One retaining piece for three kinds of shaft end, 320 a year:
- Wheel axle: a sprocket with a hexagonal bore, 30 mm across flats, its end face 0.5 mm proud of the shaft.
- Gearbox shaft: a sprocket with a 32 mm bore, also 0.5 mm proud. Chain plates run past its face outside a 61 mm circle. Its bore has a keyway 10 mm wide, whose corners lie on a 39.9 mm circle.
- Fixed cross shaft: a plate with a 32.25 mm hole, 0.2 mm proud.
- Each shaft end has a central M10 thread. The bolt's head is 16 mm across flats and 6.4 mm high, and is secured with thread lock.
- A cover lies 12.5 mm beyond the sprockets' faces.
- Worst load: a skidding wheel pulls its axle outward with 1.3 kN.
- Surroundings: chain oil, or a damp hull.

The piece must bridge the shaft end and press only on what surrounds it. A plain disc does that: 44 mm across, with an 11 mm hole, laser-cut from S355, tumbled and zinc plated.

The hexagon's corners lie on a 34.6 mm circle, so 44 mm leaves a 4.7 mm rim bearing on the sprocket. It also stays well inside the chain plates. At the gearbox sprocket's keyway the rim narrows to 2.1 mm, but only over the keyway's 10 mm.

For a ring held at its rim and pressed at its hole, stress is about 2 × force / thickness². At 4 mm, 1.3 kN gives about 163 MPa. At 2 mm it would be four times that, and the washer would dish. Washer and bolt head together take 10.4 of the 12.5 mm up to the cover.

The bolt must be tightened gently, to under about 2.7 kN, or it dishes the washer itself. Thread lock, not tension, keeps it in.

The part in build123d (millimetres):

```python
"""End washer."""

from build123d import *

CLEAR = {3: 3.4, 4: 4.5, 5: 5.5, 6: 6.6, 8: 9, 10: 11, 12: 13.5}


def drill(plane, spots, diameter, depth):
    """Holes that go in from the plane, against its normal."""
    with Locations(*[plane.location * Pos(*spot) for spot in spots]):
        Cylinder(diameter / 2, depth, align=(Align.CENTER, Align.CENTER, Align.MAX), mode=Mode.SUBTRACT)


def boss(plane, spots, diameter, height):
    """Round bosses that stand on the plane."""
    with Locations(*[plane.location * Pos(*spot) for spot in spots]):
        Cylinder(diameter / 2, height, align=(Align.CENTER, Align.CENTER, Align.MIN))


def level(z):
    return Plane.XY.offset(z)


CENTRE = [(0, 0)]
outer = 44
inner = CLEAR[10]
thickness = 4
spots = ()
hole = 0

with BuildPart() as piece:
    boss(Plane.XY, CENTRE, outer, thickness)
    drill(level(thickness), CENTRE, inner, thickness)
    if spots:
        drill(level(thickness), spots, hole, thickness)

result = piece.part
```
